An exchangeable press tool docks in a machine socket by a 23.985 mm spigot; this part is the face it seats on, and it sets the tool's angle. Seen from the socket with the tool upright, four host keys stand at 45° to the vertical and come no nearer than 21 mm to the axis, with 3 mm corner radii; three are 8 mm wide, the lower left one 12 mm. A flange lies 10 mm behind the seating face, and two 6 mm rods, 18.05 mm left and right of the axis, must key this part to it. The spigot has a flat 11 mm from the axis, 5 mm behind the seat and 15° left of the top, by which it is to be clocked. The joint carries 13 N m and is docked weekly. Keep within 56 mm diameter; 20 are needed a year.

Weekly docking rubs the keys against this part, so it is C45 steel, nickel-plated, and not aluminium. It is turned to 50 mm diameter and 10 mm thick, which fills the space between seat and flange.

Four milled keyways, 4.1 mm deep, take the keys. Three are 8.05 mm wide and the one at the lower left 12.05 mm, so the tool seats one way only. The keyways have 3 mm corner radii, to match the keys. That leaves an 8 mm key 0.7 mm of straight flank to bear on: if a single key took all 13 N m, it would press there with about 530 N, or some 80 MPa, which C45 bears. The 12 mm key has only 0.26 mm of straight flank, so it alone would press with some 220 MPa, still below C45's yield point of about 300 MPa.

Keyways exactly as wide and as deep as the keys reach would leave no play for docking, so these are 0.05 mm wider and 0.1 mm deeper, measured over the nickel. In that play the tool can turn by about 0.1° in all.

The rod holes are reamed to 5.98 mm, so the rods press in and stay. They leave 3 mm of wall to the 24 mm bore. A radial M5 thread, 15° left of the top, takes a set screw that bears square on the spigot's flat and fixes the spigot's angle to the keyways. Chamfers of 0.5 mm ease the spigot in.

CAD program (build123d, mm):

```python
"""Collar. The seating face is at z = 10 and the flange lies against z = 0; seen from the socket, x points right and y up."""

from build123d import *

LEAD_IN = 0.5
PIN_TIGHT = 0.02  # the rods' holes are reamed undersize
SPIGOT_D = 24
COLLAR_D, COLLAR_T = 50, 10
KEYWAYS, KEYWAY_W, KEYWAY_DEPTH, KEYWAY_R = 4, 8.05, 4.1, 3  # over the nickel: 0.05 wider and 0.1 deeper than the keys, as play for docking
MASTER_W, MASTER_ANGLE = 12.05, 225  # one keyway is wider, so that the tool seats one way only
SET_SCREW = 5
SET_SCREW_ANGLE = 105
ROD_D = 6
ROD_HOLE = 6.1
BAR_W = 30
ROD_PLACES = [(side * (BAR_W + ROD_HOLE) / 2, 0) for side in (-1, 1)]  # the rods key the collar to the flange
BOTTOM = (Align.CENTER, Align.CENTER, Align.MIN)
X = Vector(1, 0, 0)
Z = Vector(0, 0, 1)


def facing(point, z_dir, x_dir=None):
    """A place whose z axis points along z_dir."""
    z_dir = Vector(z_dir).normalized()
    if x_dir is not None:
        x_dir = Vector(x_dir) - z_dir * z_dir.dot(Vector(x_dir))
    return Plane(origin=point, x_dir=x_dir, z_dir=z_dir).location


def collar_keyways(width=KEYWAY_W, count=KEYWAYS, first=180 / KEYWAYS):
    with BuildSketch() as keyways:
        with PolarLocations(COLLAR_D / 2 + KEYWAY_DEPTH, count, first):
            RectangleRounded(4 * KEYWAY_DEPTH, width, KEYWAY_R)
    return keyways.sketch


def master_keyway():
    return collar_keyways(MASTER_W, 1, MASTER_ANGLE)


def set_screw_place(radius):
    way = X.rotate(Axis.Z, SET_SCREW_ANGLE)
    return facing(way * radius + Z * COLLAR_T / 2, way, Z)


with BuildPart() as collar:
    Cylinder(COLLAR_D / 2, COLLAR_T, align=BOTTOM)
    Hole(SPIGOT_D / 2)
    chamfer(collar.edges().filter_by(GeomType.CIRCLE), LEAD_IN)
    for keyways in (collar_keyways(), master_keyway()):
        extrude(keyways, COLLAR_T, mode=Mode.SUBTRACT)
    with Locations(ROD_PLACES):
        Hole((ROD_D - PIN_TIGHT) / 2)
    with Locations(set_screw_place(COLLAR_D / 2)):
        Hole(SET_SCREW / 2, COLLAR_D / 2)

result = collar.part
```
